The hinged lid of a bench hot plate needs its four side walls. 200 a year, without press tools.

Datum: middle of the rear outside face, at the lower edge.
- When shut, the rear and sides continue the housing below: 254 wide, corner radius 18. The front wall stands 283 ahead of the rear.
- Inside hangs a liner, 254 long and 225 wide, with its ceiling at 44 above the lower edge. It needs at least 8 mm of air above it.
- A 1.21 mm top sheet is welded in flush.
- Hinge screws, M4: 45.5 and 70.5 each side of the middle, 12 up. A steel bar, 216 x 40 x 4.76, is welded behind them.
- Handle on the front: two M5 at 94 centres, 27 up, pulled with up to 30 N.
- Skin up to about 90 °C.

One strip of steel DC01 makes all four walls. It is 1.52 mm thick, laser cut flat with its holes, bent round four 18 mm corners and closed by a single weld. There is no tool to pay for, and the walls have only one seam.

I put the seam in the middle of the rear wall, with a 0.2 mm gap for the weld. The hinge bar lies across it there and backs it, and the front stays unbroken.

The height is 54 mm: 44 to the liner's ceiling, 8.8 of air and 1.2 for the top sheet. The air space keeps the skin cooler than the liner.

The hinge holes are plain 4.5 mm clearance holes, because the bar behind carries the threads. On the front there is no bar, and 1.52 mm would hold under two turns of M5. The handle's holes are therefore 6.4 mm, for pressed-in nuts. Black powder coat goes on after welding.

The model, in OpenSCAD:

```openscad
// Lid band. The datum, the middle of the rear outside face at the lower edge, is at [140, 0, 0]; the front faces -x.

$fn = 96;

T = 1.52;
CLEAR_4 = 4.5;
CLINCH_5 = 6.4;
SEAM = 0.1;
REAR = 140;
WIDTH = 254;
CORNER = 18;
LID_FRONT = -143;
LID_H = 54;
HANDLE_SCREWS = 94;
HINGE_Y = 58;
HINGE_RISE = 1;
HINGE_HOLES = [25, 13];
eps = 0.01;

HINGE_SCREW_Y = [for (a = [-1, 1], b = [-1, 1]) a * HINGE_Y + b * HINGE_HOLES[0] / 2];

// The lid's round-cornered outline, set in by inset.
module plan(front, inset) {
    translate([(front + REAR) / 2, 0])
        offset(r = CORNER - inset)
            square([REAR - front - 2 * CORNER, WIDTH - 2 * CORNER], center = true);
}

// A screw hole along x, through the wall at the given point.
module hole(at, d) {
    translate(at)
        rotate([0, 90, 0])
            cylinder(d = d, h = 4 * T, center = true);
}

difference() {
    linear_extrude(LID_H)
        difference() {
            plan(LID_FRONT, 0);
            plan(LID_FRONT, T);
            translate([REAR, 0])
                square([4 * T, 2 * SEAM], center = true);
        }

    for (y = HINGE_SCREW_Y)
        hole([REAR, y, HINGE_HOLES[1] - HINGE_RISE], CLEAR_4);

    for (side = [-1, 1])
        hole([LID_FRONT, side * HANDLE_SCREWS / 2, LID_H / 2], CLINCH_5);
}
```
